The part holds a ball bearing at its distance in front of a steel arm, on the idler of a chain drive.

Datum: the arm's front face.
- The bearing's inner ring has a 5 mm bore and is 7.6 mm across. Its near face is 13.34 mm from the datum. Only this ring may be touched.
- The bearing's outer ring turns inside a roller. The roller's lip has an 11 mm bore and reaches from 9.34 to 13.34 mm.
- An M5 screw runs through bearing, part and arm and clamps them.
- The chain loads the bearing with up to 180 N sideways, 15.3 mm from the datum.

The idler is open to view and indoors. One is required.

The screw alone would bend, so the pin has to be a wide foot that the screw pulls tight on the arm. The load gives 180 N x 15.3 mm = 2.8 N m there. With a 10 mm body and a 5.2 mm bore, the joint stays closed from a clamp force of about 1.8 kN, which an M5 screw supplies easily.

Ten millimetres is also about as wide as the roller allows. It leaves 0.5 mm all round inside the turning 11 mm lip.

At the bearing the pin steps down to a neck, 7.2 mm across and 2 mm long. It presses on the 7.6 mm inner ring only and keeps the wide body 2 mm away from the outer ring.

Both diameters and the bore are turned from 303 stainless bar, which cuts cleanly and needs no paint on clamped faces. The pin is then faced to 13.34 mm, which sets the chain's line.

The part in CadQuery (millimetres):

```python
"""Roller pin."""

import cadquery as cq

BREAK = 0.3
RING_T = 2.8
SPIDER_AT = 41.5
RING_AT = SPIDER_AT - RING_T
CHAIN_AT = RING_AT + RING_T / 2
ARM_AT = 20
ARM_T = 4.76
BEARING_W = 4
ROLLER_PIN_D, ROLLER_NECK, ROLLER_SCREW_HOLE = 10, (7.2, 2), 5.2  # its neck touches the inner ring only
ROLLER_PIN_L = CHAIN_AT - BEARING_W / 2 - ARM_AT - ARM_T

result = (
    cq.Workplane("XY")
    .circle(ROLLER_PIN_D / 2)
    .extrude(ROLLER_PIN_L - ROLLER_NECK[1])
    .faces(">Z")
    .workplane()
    .circle(ROLLER_NECK[0] / 2)
    .extrude(ROLLER_NECK[1])
    .faces("<Z or >Z")
    .edges()
    .chamfer(BREAK)
    .faces(">Z")
    .workplane()
    .hole(ROLLER_SCREW_HOLE)
)
```
